- Fixed foot of a robot arm. Datum: centre of its underside, z up, y to the rear.
- Pedestal: four M16 on a 280 mm square; 12 mm dowels at x = ±150.
- Reducer output above: 150 mm pilot, face at z = 156, eight M10 x 35 on a 118 mm circle, driven from below; an 8 mm pin on the same circle at −22.5°.
- Cable tube on the axis: 45 mm, with a 76 mm flange held from below by four M5 on a 62 mm circle; a 2 mm O-ring round the tube, above its flange.
- Earth lug: held from below by an M5 x 8 on bare metal, 52 mm from the axis at 67.5°.
- Zero tick on top, toward +x, to meet the one on the turning ring.
- Turning parts start at z = 161.
- Stop post at y = 160, standing on z = 160: 20 mm shank, 24 mm long, 7.1 kN sideways.
- Connector panel, 212 x 120 mm, upright at y = 185, centred at z = 88; six M5 at x = −88, 0, 88 and 54 mm above and below centre.
- Loads: 1,140 N m twist, 1,650 N m tilt, 1,450 N weight.
- Old grease leaves at the side.
- Workshop dust and splashes; 300 a year.

The base carries tilt and twist and doesn't move, so weight matters little. Cast iron gives stiffness cheaply, and sand casting suits 300 a year. The underside is open, so a single core stands there and leaves walls of 8 to 9 mm round the column and 9 to 17 mm round the rear bay.

The foot is 340 mm square and 20 mm thick. The tilt puts 1,650 / 0.28 / 2 = 2.9 kN on each of two anchors, or 4.2 kN on one when the arm leans over a corner, which is light for M16.

The deck is machined to 18 mm under the reducer's output. The M10 x 35 screws then reach 17 mm into it, and a 150 mm pilot centres it. A gallery 52 mm wide round the cable tube gathers old grease, and a drilled way leads it out to a plug.

The rear bay brings a flat, milled face out to the panel, with a 184 x 92 mm window for connectors and cables. The stop post sits in a 47 mm boss on the bay's roof. Together they give 24 mm of iron, the full length of its shank.

The part in CadQuery (millimetres):

```python
"""Base."""

import math
import cadquery as cq

PITCH = {3: 0.5, 4: 0.7, 5: 0.8, 6: 1, 8: 1.25, 10: 1.5}
CLEARANCE = {3: 3.4, 4: 4.5, 5: 5.5, 6: 6.6, 8: 9, 10: 11}
LEAD = 0.5  # lead-in chamfer of seats, spigots and turned edges
GASKET_GAP = 0.8
CORD_GROOVE = (2.6, 1.6)
PLUG_D = 10
PLUG_PITCH = 1
PLUG_MOUTH = 16
PLUG_TAPPED = 13
TICK = 0.5  # depth of an engraved tick


def polar(radius, angle):
    return radius * math.cos(math.radians(angle)), radius * math.sin(math.radians(angle))


OUT_D, OUT_SCREWS_D = 150, 118  # the reducer's output and its circle of M10 screws
OUTPUT_PILOT = 4  # how far a cycloidal output sinks into its link
DOWEL_D, DOWEL_L, DOWEL_ANGLE = 8, 20, 22.5
FOOT_W, FOOT_T, FOOT_R, FOOT_EDGE_R, ANCHOR_SPACING = 340, 20, 30, 2, 280
BASE_H, BASE_R, BASE_WALL, BASE_DECK = 160, 126, 8, 138
BAY_W, BAY_Y, BAY_H, BAY_ROOF, BAY_WINDOW = 220, 185, 150, 14, (184, 92, 12)
TUBE_D = 45
TUBE_FLANGE_T = 6
GALLERY_D, GALLERY_DEPTH = 52, 10  # gathers the old grease round the tube
J1_DRAIN = cq.Plane(origin=(*polar(117.5, 202.5), 149), xDir=(*polar(1, 112.5), 0), normal=(*polar(1, 202.5), 0))
J1_DRAIN_DEPTH = 95
BASE_TICK = (100, 120)
POST_D = 20
POST_SHANK = 24
POST_BOSS = 46
J1_POST_R = 160
BAY = cq.Plane(origin=(0, BAY_Y, 88), xDir=(1, 0, 0), normal=(0, 1, 0))
PANEL_T = 5
WASHER_T = 1.2
LUG_T = 0.8
PAD_BLEND = 4


def oblong(width, height, radius):
    return cq.Sketch().rect(width, height).vertices().fillet(radius)


def level(z, x=0, y=0):
    return cq.Workplane("XY", origin=(x, y, z))


def tap(body, plane, points, d, length, grip):
    """Blind tapped holes for screws of that length, whose heads bear at grip above the plane."""
    tapped = length - grip + 2 * PITCH[d]
    drilled = tapped + 2 * PITCH[d]
    for diameter, depth in ((d - PITCH[d], drilled), (d, tapped)):
        body = body.copyWorkplane(cq.Workplane(plane)).pushPoints(points).circle(diameter / 2).cutBlind(-depth)
    return body


# Outside: foot, column, cable bay and post boss
foot = (
    level(-6)
    .placeSketch(oblong(FOOT_W, FOOT_W, FOOT_R))
    .extrude(FOOT_T + 6, taper=2)
    .faces(">Z").edges().fillet(FOOT_EDGE_R)
)
column_profile = (
    cq.Sketch()
    .polygon([
        (0, 5), (BASE_R + 14, 5), (BASE_R + 12, FOOT_T - 2), (BASE_R, FOOT_T + 10),
        (BASE_R - 10, BASE_H + 6), (0, BASE_H + 6), (0, 5),
    ])
    .vertices(cq.selectors.NearestToPointSelector((BASE_R, FOOT_T + 10, 0))).fillet(20)
)
column = cq.Workplane("XZ").placeSketch(column_profile).revolve(360, (0, 0, 0), (0, 1, 0))
bay = (
    level(-6, y=(BAY_Y + 6) / 2)
    .placeSketch(oblong(BAY_W + 8, BAY_Y + 6, 12))
    .extrude(BAY_H + 6, taper=1.1)
)

# The roots of the bay: down its sides, along the foot, and where its roof meets the column
bay_sides = cq.selectors.BoxSelector((-BAY_W / 2 - 5, 30, FOOT_T - 1), (BAY_W / 2 + 5, 172, BAY_H - 1))
bay_top = cq.selectors.BoxSelector((-1, 30, BAY_H - 1), (1, 172, BAY_H + 1))
skin = (
    foot.union(column).union(bay)
    .edges(bay_sides + bay_top).fillet(PAD_BLEND)
    .union(cq.Workplane(obj=cq.Solid.makeCone(
        POST_BOSS / 2 + 1, POST_BOSS / 2, BASE_H + 8 - BAY_H, cq.Vector(0, J1_POST_R, BAY_H - 2)
    )))
)

# Inside, less the boss round the drain
room_profile = (
    cq.Sketch()
    .polygon([
        (0, -10), (BASE_R - BASE_WALL + 3, -10), (BASE_R - BASE_WALL - 10, BASE_H - 12),
        (88, BASE_H - 12), (76, BASE_DECK - 2), (0, BASE_DECK - 2), (0, -10),
    ])
    .vertices(cq.selectors.NearestToPointSelector((BASE_R - BASE_WALL - 10, BASE_H - 12, 0))).fillet(8)
    .reset()
    .vertices(cq.selectors.NearestToPointSelector((88, BASE_H - 12, 0))).fillet(6)
)
room = (
    cq.Workplane("XZ").placeSketch(room_profile).revolve(360, (0, 0, 0), (0, 1, 0))
    .union(
        level(-10, y=BAY_Y - 69)
        .placeSketch(oblong(BAY_W - 10, 116, 10))
        .extrude(BAY_H - BAY_ROOF + 10, taper=2)
    )
    .cut(cq.Workplane(J1_DRAIN).circle(11).extrude(-J1_DRAIN_DEPTH))
)

base = (
    skin
    .intersect(level(0).box(2 * FOOT_W, 2 * FOOT_W, BASE_H, centered=(True, True, False)))
    .cut(room)
    .cut(
        level(FOOT_T + 6, y=BAY_Y)
        .box(2 * BAY_W, FOOT_W - BAY_Y, BASE_H - FOOT_T - 6, centered=(True, False, False))
    )
    .copyWorkplane(cq.Workplane(BAY)).placeSketch(oblong(*BAY_WINDOW)).cutBlind(-20)
)

# Foot: anchors for M16, and dowels
base = (
    base.copyWorkplane(level(FOOT_T))
    .rarray(ANCHOR_SPACING, ANCHOR_SPACING, 2, 2).cboreHole(18, 34, 1.5)
    .copyWorkplane(level(FOOT_T))
    .pushPoints([(-150, 0), (150, 0)]).hole(12)
)

# Deck: spot face below, pilot above, tube hole with its gallery and recess
seat_z = BASE_H - OUTPUT_PILOT
base = (
    base.copyWorkplane(level(BASE_DECK - 2)).circle(72).cutBlind(2)
    .copyWorkplane(level(BASE_H)).circle(OUT_D / 2).cutBlind(-OUTPUT_PILOT)
    .cut(cq.Workplane(obj=cq.Solid.makeCone(OUT_D / 2, OUT_D / 2 + LEAD, LEAD, cq.Vector(0, 0, BASE_H - LEAD))))
    .copyWorkplane(level(seat_z)).pushPoints([(0, 0)]).cboreHole(TUBE_D, GALLERY_D, GALLERY_DEPTH)
    .copyWorkplane(level(BASE_DECK)).circle(TUBE_D / 2 + CORD_GROOVE[0]).cutBlind(CORD_GROOVE[1])
)

# Post seat, output dowel and output screws
base = (
    base.copyWorkplane(level(BASE_H)).pushPoints([(0, J1_POST_R)]).hole(POST_D, POST_SHANK + 2)
    .copyWorkplane(level(seat_z))
    .pushPoints([polar(OUT_SCREWS_D / 2, -DOWEL_ANGLE)]).hole(DOWEL_D, DOWEL_L / 2 + 1)
    .copyWorkplane(level(seat_z))
    .polarArray(OUT_SCREWS_D / 2, 0, 360, 8).hole(CLEARANCE[10])
)

# Tapped holes for the tube, the panel and the earth screw
under_deck = cq.Plane(origin=(0, 0, BASE_DECK), xDir=(1, 0, 0), normal=(0, 0, -1))
base_earth = cq.Plane(origin=(*polar(52, 67.5), BASE_DECK), xDir=(*polar(1, 67.5), 0), normal=(0, 0, -1))
base = tap(base, under_deck, [polar(31, 45 + k * 90) for k in range(4)], 5, 16, TUBE_FLANGE_T)
base = tap(base, BAY, [(x, y) for x in (-88, 0, 88) for y in (-54, 54)], 5, 12, PANEL_T + GASKET_GAP)
base = tap(base, base_earth, [(0, 0)], 5, 8, 2 * WASHER_T + LUG_T)  # bears on a bare face

# Grease drain, tapped for a plug
core, thread, mouth = (PLUG_D - PLUG_PITCH) / 2, PLUG_D / 2, PLUG_MOUTH / 2
drain = (
    cq.Workplane("XZ")
    .polyline([
        (0, -J1_DRAIN_DEPTH), (core, 0.6 * core - J1_DRAIN_DEPTH), (core, -PLUG_TAPPED),
        (thread, -PLUG_TAPPED), (thread, thread - mouth), (mouth + 1, 1), (0, 1),
    ])
    .close()
    .revolve(360, (0, 0, 0), (0, 1, 0))
)
base = base.cut(cq.Workplane(obj=drain.val().moved(J1_DRAIN.location)))

# Engraved tick
tick_l = BASE_TICK[1] - BASE_TICK[0]
tick = (
    level(BASE_H - TICK, x=sum(BASE_TICK) / 2)
    .slot2D(tick_l + 0.04, 0.04)
    .workplane(offset=TICK)
    .slot2D(tick_l + 2 * (TICK + 0.02), 2 * (TICK + 0.02))
    .loft()
)
base = base.cut(tick)

result = base
```
